Please draw the steering wheel for the cockpit of a small toy racing car. It is there for looks and stays fixed.

It goes on the end of a column, a 3 mm plate standing upright. The column is plywood, and the wheel will be cut from the same sheet: our sheets run from 2.8 to 3.2 mm, and are gauged and sorted, with a cutting program for each gauge. The column ends in a tab 3 mm thick, 4 mm high and 3 mm long, with an 8 mm high shoulder behind it. Take the tab's centre as datum. The cockpit's side walls leave 20 mm between their inner faces, evenly about the datum, and the wheel must not touch them.

Children will pull at it with their fingers, and it should stay on without glue, yet go on by hand. There must be no sharp corners. We need 20,000 a year.

With a plate's tab to sit on and no need to turn, a flat piece is enough. I take 3 mm plywood, laser cut, so the tab ends flush with the far face.

The slot is 2.92 x 3.92 mm, 0.08 mm under the tab both ways, and grips by friction. The wheel seats on the column's shoulder, which keeps it square.

The outline is a flat oval, as racing wheels have: two arcs of 10 mm radius, 13 mm apart at the middle, joined by ends of 4.5 mm radius. That makes it 17.5 mm wide and leaves about 1.2 mm to each cockpit wall. Above and below the slot 4.5 mm of wood remains, so that pressing the wheel on doesn't split it. There is no open rim with spokes; at this size the spokes would be slivers.

The model, in FreeCAD:

```python
"""Steering wheel.

x runs across the car, y up, z toward the column's shoulder. z = 0 is the far face, so the tab's centre is at z = PLY / 2.
"""

import math

import FreeCAD as App
import Part
from FreeCAD import Vector

PLY = 3  # as gauged, 2.8 to 3.2: the slot's width and the tab's length follow it, the slot's height stays as it is
FIT = 0.08  # slots are this much tighter than what they grip
SLOT = PLY - FIT
COLUMN_TAB = 4
STEERING_H, STEERING_R, STEERING_END_R = 13, 10, 4.5

# the oval: two large arcs, centred below and above the middle, joined by tangent end arcs
centre_y = STEERING_R - STEERING_H / 2
end_x = math.sqrt((STEERING_R - STEERING_END_R) ** 2 - centre_y ** 2)
ratio = STEERING_R / (STEERING_R - STEERING_END_R)
tangent_x = end_x * ratio
tangent_y = centre_y * ratio - centre_y

top_left = Vector(-tangent_x, tangent_y, 0)
top_right = Vector(tangent_x, tangent_y, 0)
bottom_right = Vector(tangent_x, -tangent_y, 0)
bottom_left = Vector(-tangent_x, -tangent_y, 0)

oval = Part.Wire([
    Part.Arc(top_left, Vector(0, STEERING_H / 2, 0), top_right).toShape(),
    Part.Arc(top_right, Vector(end_x + STEERING_END_R, 0, 0), bottom_right).toShape(),
    Part.Arc(bottom_right, Vector(0, -STEERING_H / 2, 0), bottom_left).toShape(),
    Part.Arc(bottom_left, Vector(-end_x - STEERING_END_R, 0, 0), top_left).toShape(),
])
wheel = Part.Face(oval).extrude(Vector(0, 0, PLY))

slot_h = COLUMN_TAB - FIT
slot = Part.makeBox(SLOT, slot_h, PLY + 2, Vector(-SLOT / 2, -slot_h / 2, -1))
wheel = wheel.cut(slot)

result = wheel
Part.show(result)
```
